Job: hold up the front of the tank shelf in a floor scrubbing robot. Take the point midway between the shelf's two front screw holes, on the chassis plate's top face, as datum.

- The chassis plate is 6 mm steel. The shelf's underside is 75 mm above it, and other posts of the same height carry the rest.
- The shelf is 5 mm thick, with two 9 mm holes at 20 mm left and right of the datum, for M8 × 20 screws from above.
- Two thin removable walls shut in the electronics bay behind. Their front ends stand 41 mm left and right, about 5 mm ahead of the datum. Close the gap between them to within 5 mm a side without touching.

Loads: 700 N down, and 400 N in any level direction at the shelf when the robot brakes or is bumped. Quantity: 2,000 a year.

One block can carry the shelf and also close the bay's front, so I make the post wide instead of round. It is 78 mm across, which leaves about 2 mm to each wall, and 20 mm deep.

It is sawn from S235 flat bar, 75 mm high to match the other posts, and welded to the chassis plate. Two blind M8 holes in the top are threaded 18 mm deep. The screws reach 15 mm into them, so they can't bottom.

Strength is not the issue. A 400 N push at the shelf gives 30 N m at the foot. Across the thin direction the modulus is 5,200 mm³, so the stress is about 6 MPa. A folded bracket would weigh less, but it would need nuts or thick tabs for the M8 threads, and it would have to be held to height while it is welded.

CAD program (OpenSCAD, mm):

```openscad
// Nose post. The brief's datum lies at (0, -258, 233); z points up, the robot's front is toward -y and its left toward +x.

$fn = 96;
eps = 0.01;

function pairs(points) = [for (p = points, s = [1, -1]) [s * p[0], p[1]]];  // each place on the left, then on the right

BASE = [227, 233];
SHELF = [308, 313];
NOSE_POST = [39, -268, -248];
NOSE_POST_SCREWS = pairs([[20, -258]]);

module post() {
    translate([-NOSE_POST[0], NOSE_POST[1], BASE[1]])
        cube([2 * NOSE_POST[0], NOSE_POST[2] - NOSE_POST[1], SHELF[0] - BASE[1]]);
}

// A stepped screw hole with a conical end, down from z = 0.
module screw_hole() {
    rotate_extrude()
        polygon([[0, eps], [4, eps], [4, -18], [3.4, -18], [3.4, -22], [0, -24]]);
}

difference() {
    post();
    for (p = NOSE_POST_SCREWS)
        translate([p[0], p[1], SHELF[0]])
            screw_hole();
}
```
